Judges have to read two energy meters through the window of the rover's electronics box. Please design what holds them up; we need just the one.

Each meter is 84 mm wide, 40 high and 13 deep, weighs 64 g and has two M3 threads in its back, 36 mm apart at mid-height. They go one above the other, facing the window. Use the line on the box's floor where you fix the stand as datum. The window is 34 mm in front of it. The box's roof is 124 mm above the floor, but a switch hangs down from it: above 79 mm, everything from 1 mm in front of the datum line backward is taken.

The floor is 2 mm sheet and can be drilled from below, except where a 25 mm square tube runs under it from front to back; seen through the window, the tube's middle is 7 mm to the right of the meters'. The head of a bolt that holds the box to this tube, 9.5 mm across and 3 high, stands on the floor, centred over the tube and 6 mm behind the datum line. The rover shakes, and the box gets warm but stays dry and clean.

Two light meters in a dry box, once: a printed PETG part, with no bending or tapping to do.

It is an upright plate, 88 mm wide, 90 high and 4 thick. The meters are centred 24 and 70 mm up, which leaves 6 mm between them and puts the upper one's top level with the plate's. The switch decides where the plate stands. Its back is 3 mm in front of the datum line, so it passes the switch with 2 mm to spare, and the meters still end well short of the window.

Two feet, 60 mm apart, reach back over the line, 15 mm high. They stand astride the tube and the bolt's head; the nearer screw's middle is 10.5 mm from the tube's side, so both can be driven from below. Each has a 2.8 mm pilot hole, 13 mm deep, for a 3.5 mm tapping screw through the floor. Feet and plate share one flat front face, so it prints lying on that face without supports. The meters' screws pass through 3.4 mm holes; a 10 mm hole lies behind each meter's middle.

The model, in build123d:

```python
"""Meter stand."""

from build123d import *

Y = Vector(0, 1, 0)
Z = Vector(0, 0, 1)
DOWN = (Align.CENTER, Align.CENTER, Align.MAX)
CLEAR = {3: 3.4, 4: 4.5, 5: 5.5, 6: 6.6, 8: 9}
PILOT = 2.8  # for a 3.5 tapping screw
METERS_Z = (24, 70)
METER_SCREWS = (-30, 30)


def holes(d, spots, way=Z, depth=None):
    """Drills at each spot: right through along way, or depth deep behind the spot."""
    if spots := [Plane(Vector(s), z_dir=way) for s in spots]:
        with Locations(*spots):
            Cylinder(d / 2, depth or 400, align=DOWN if depth else Align.CENTER, mode=Mode.SUBTRACT)


def slab(x, y, z, mode=Mode.ADD):
    """A box between two values on each axis."""
    with Locations((sum(x) / 2, sum(y) / 2, sum(z) / 2)):
        Box(*(abs(b - a) for a, b in (x, y, z)), mode=mode)


with BuildPart() as piece:
    slab((-44, 44), (-7, -3), (0, METERS_Z[1] + 20))
    for x in METER_SCREWS:
        slab((x - 6, x + 6), (-7, 6), (0, 15))
    holes(PILOT, [(x, 0, 0) for x in METER_SCREWS], -Z, 13)
    holes(CLEAR[3], [(x, 0, z) for x in (-18, 18) for z in METERS_Z], Y)
    holes(10, [(0, 0, z) for z in METERS_Z], Y)

result = piece.part
```
